This moving bridge closes one pole of a 32 A, 400 V contactor by joining two fixed contacts. Three per unit, 1,500,000 a year.

Measure from the centre of the rear face, y along the current and z forward. Silver tips 6 mm across are brazed to the rear face at y = ±9. The bridge crosses a plastic tower 8 mm thick along y, through a window 6.8 mm wide up to z = 3 and 8.2 mm above. It is loaded through the wide part and dropped to the window's floor. In service it lifts up to 1.7 mm off that floor, and it must not slide out endways.

A spring presses on the middle with 5.6 N through a loose steel seat with a 3.4 mm hole, which the bridge has to keep centred. Steel arc shields round the ends leave 10.8 mm across and reach y = ±14.3.

Current decides the material. The bridge needs no thread and no spring of its own, so it can be copper, blanked from 1.5 mm strip. At 6.4 mm wide it fits the 6.8 mm window and carries 32 / (6.4 x 1.5) = 3.3 A/mm² over its plain section.

Four ears, two on each side of the tower, stop it from sliding out. They make it 7.8 mm wide, which passes the upper window but not the lower, and they start 0.2 mm from the tower's faces.

A peg 3.2 mm across and 0.8 mm high is half-sheared from the sheet and centres the spring seat. Each tip carries 2.8 N at 9 mm from the middle, a moment of 25 Nmm. Even if the peg is counted as a hole, that gives 21 MPa, which copper softened by brazing still bears. The length of 25 mm leaves 0.5 mm beyond each tip, and 1.8 mm to the shield.

The model, in OpenSCAD:

```openscad
// Main bridge.

$fn = 96;

PLAY = 0.2;
BLEND = 0.3;
BRIDGE_L = 25;
EAR = 0.7;
EAR_L = 2.4;
bridge = 6.4;
bridge_t = 1.5;
peg = 3.2;
peg_h = 0.8;
TOWER_Y = 4;
eps = 0.01;

function unit(v) = v / norm(v);

// Points of the arc that rounds corner p, between its neighbours a and b.
function corner_arc(a, p, b, r) =
    let (
        u = unit(a - p),
        v = unit(b - p),
        half = acos(u * v) / 2,
        centre = p + unit(u + v) * r / sin(half),
        start = p + u * r / tan(half) - centre,
        from = atan2(start[1], start[0]),
        sweep = sign(cross(v, u)) * (180 - 2 * half),
        steps = ceil($fn * abs(sweep) / 360)
    )
    [for (i = [0:steps]) centre + r * [cos(from + sweep * i / steps), sin(from + sweep * i / steps)]];

// An outline from corners [x, y, radius].
module rounded_outline(corners) {
    n = len(corners);
    xy = [for (c = corners) [c[0], c[1]]];
    polygon([
        for (i = [0:n - 1])
            each corner_arc(xy[(i + n - 1) % n], xy[i], xy[(i + 1) % n], corners[i][2])
    ]);
}

function reversed(list) = [for (i = [len(list) - 1:-1:0]) list[i]];

function both_halves(corners) =
    concat(corners, [for (c = reversed(corners)) [-c[0], c[1], c[2]]]);

// Four ears straddle the carrier's tower.
function bridge_corners() =
    let (
        x = bridge / 2,
        y = TOWER_Y + PLAY,
        r = BLEND,
        upper = [
            [x, y, r],
            [x + EAR, y, r],
            [x + EAR, y + EAR_L, 1],
            [x, y + EAR_L + 1, 1],
            [x, BRIDGE_L / 2, 0.8 * x]
        ]
    )
    both_halves(concat([for (c = reversed(upper)) [c[0], -c[1], c[2]]], upper));

difference() {
    union() {
        linear_extrude(bridge_t)
            rounded_outline(bridge_corners());
        cylinder(d = peg, h = bridge_t + peg_h);  // half-sheared peg that centres the spring
    }
    translate([0, 0, -eps])
        cylinder(d = peg, h = peg_h + eps);
}
```
